The driver's seat of a vineyard tractor stands on a deck between the fenders. Datum: the floor's rear edge (x = 0, to the rear) and the deck's underside.

- Seat, 24 kg plus 1,200 N: four M8 bolts at x = 180 and 460, y = ±190 mm
- Fender walls at y = ±300 mm, with M10 bolts 45 mm down at x = 125, 410 and 655 mm
- The floor is 250 mm lower, of 6 mm steel, with a tunnel 340 mm wide that rises to 125 mm below the deck
- The hitch housing's top is level with the datum: four M10 threads at x = 770 and 850, y = ±50 mm
- A brake actuator hangs below on M8 bolts at x = 80 and 340, y = −262 mm
- A lever cable passes forward at y = 195 mm, 225 mm down
- A 40 mm square tube will be welded under the rear edge

One folded sheet can reach all four supports. The front edge folds down as a heel plate to the floor, the sides fold down against the fenders, and a 170 mm wide tongue runs back to the hitch housing.

I use 4 mm mild steel. Seat and driver put about 360 N on each bolt, 110 mm from the fender. On a strip 200 mm wide that gives 74 MPa.

The side flanges run 75 mm beyond their bends, which covers the fender bolts and stiffens the deck lengthwise. The heel plate is notched round the tunnel but overlaps the floor's 6 mm edge all the way, so it can be welded there.

All holes are cut by laser in the flat blank, including a 16 mm one for the lever cable, and the sheet then takes three folds on the brake.

The part in OpenSCAD (millimetres):

```openscad
// Seat deck.

$fn = 96;
eps = 0.01;

REAR_RADIUS = 625;
AXLE_Z = REAR_RADIUS;
ROCKSHAFT_X = 2230;
CLEAR_8 = 9;
CLEAR_10 = 11;

TUNNEL_SEAT = 254;
SEAT_DECK_Z = 1010;
DECK_BOLTS = [for (x = [-40, 40], y = [-50, 50]) [x, y]];
FLOOR_END = 1420;
FLOOR_Z = 760;
SHEET = 4;
TUNNEL_HALF = 164;
TUNNEL_Z = AXLE_Z + TUNNEL_SEAT;
WALL_Y = 300;
LEVER_HOLE = [195, FLOOR_Z + 25];
LEAD_HOLE = 16;
FENDER_BOLTS = [[1545, 965], [1830, 965], [2075, 965]];
SEAT_X = 1540;
SEAT_BOLTS = [for (x = [60, 340], y = [-190, 190]) [x, y]];
BRAKE_BOLTS = [[1500, -262], [1760, -262]];
DECK_REAR = 2140;

edge = WALL_Y - 2 * SHEET;
front = 2 * SHEET;
rear = DECK_REAR - FLOOR_END;
low = SEAT_DECK_Z - FLOOR_Z;
notch = SEAT_DECK_Z - SHEET - TUNNEL_Z;
side_height = 75;
tongue_half = 85;
tongue_end = rear + 155;

// Rounds the outer corners of a 2D shape.
module round_outer(r) {
    offset(r = r) offset(delta = -r) children();
}

// Rounds the inner corners of a 2D shape.
module round_inner(r) {
    offset(r = -r) offset(delta = r) children();
}

module deck_outline() {
    round_inner(20) {
        polygon([
            [front, -edge], [rear, -edge], [rear + 10, -tongue_half],
            [rear + 10, tongue_half], [rear, edge], [front, edge]
        ]);
        round_outer(15)
            translate([rear - 100, -tongue_half])
                square([tongue_end - rear + 100, 2 * tongue_half]);
    }
}

module plate_holes(diameter, at, x = 0) {
    for (p = at)
        translate([x + p[0] - FLOOR_END, p[1], -eps])
            cylinder(d = diameter, h = SHEET + 2 * eps);
}

// A bend and its flange, folded down from an edge along x, with the sheet on the -y side.
module flange(length, height) {
    rotate([90, 0, 90])
        linear_extrude(length)
            translate([0, -SHEET]) {
                intersection() {
                    difference() {
                        circle(2 * SHEET);
                        circle(SHEET);
                    }
                    square(2 * SHEET);
                }
                translate([SHEET, -height]) square([SHEET, height]);
                // tongue into the sheet
                translate([-eps, SHEET]) square([eps, SHEET]);
            }
}

// Opening in the heel plate over the tunnel.
module tunnel_notch() {
    translate([-eps, 0, 0])
        rotate([90, 0, 90])
            linear_extrude(SHEET + 2 * eps)
                round_outer(SHEET)
                    translate([-TUNNEL_HALF, -low - 3 * SHEET])
                        square([2 * TUNNEL_HALF, low - notch + 2 * SHEET]);
}

// Drawn from the heel plate's front face.
module seat_deck() {
    difference() {
        union() {
            linear_extrude(SHEET) deck_outline();
            translate([front, -edge, 0]) rotate(90) flange(2 * edge, low);
            for (side = [0, 1])
                mirror([0, side, 0])
                    translate([front, edge, 0]) flange(rear - front, side_height);
        }

        tunnel_notch();

        plate_holes(CLEAR_10, DECK_BOLTS, ROCKSHAFT_X);
        plate_holes(CLEAR_8, SEAT_BOLTS, SEAT_X);
        plate_holes(CLEAR_8, BRAKE_BOLTS);

        // for the levers' cable
        translate([-eps, LEVER_HOLE[0], LEVER_HOLE[1] - SEAT_DECK_Z])
            rotate([0, 90, 0])
                cylinder(d = LEAD_HOLE, h = SHEET + 2 * eps);

        for (p = FENDER_BOLTS)
            translate([p[0] - FLOOR_END, -WALL_Y - eps, p[1] - SEAT_DECK_Z])
                rotate([-90, 0, 0])
                    cylinder(d = CLEAR_10, h = 2 * (WALL_Y + eps));
    }
}

seat_deck();
```
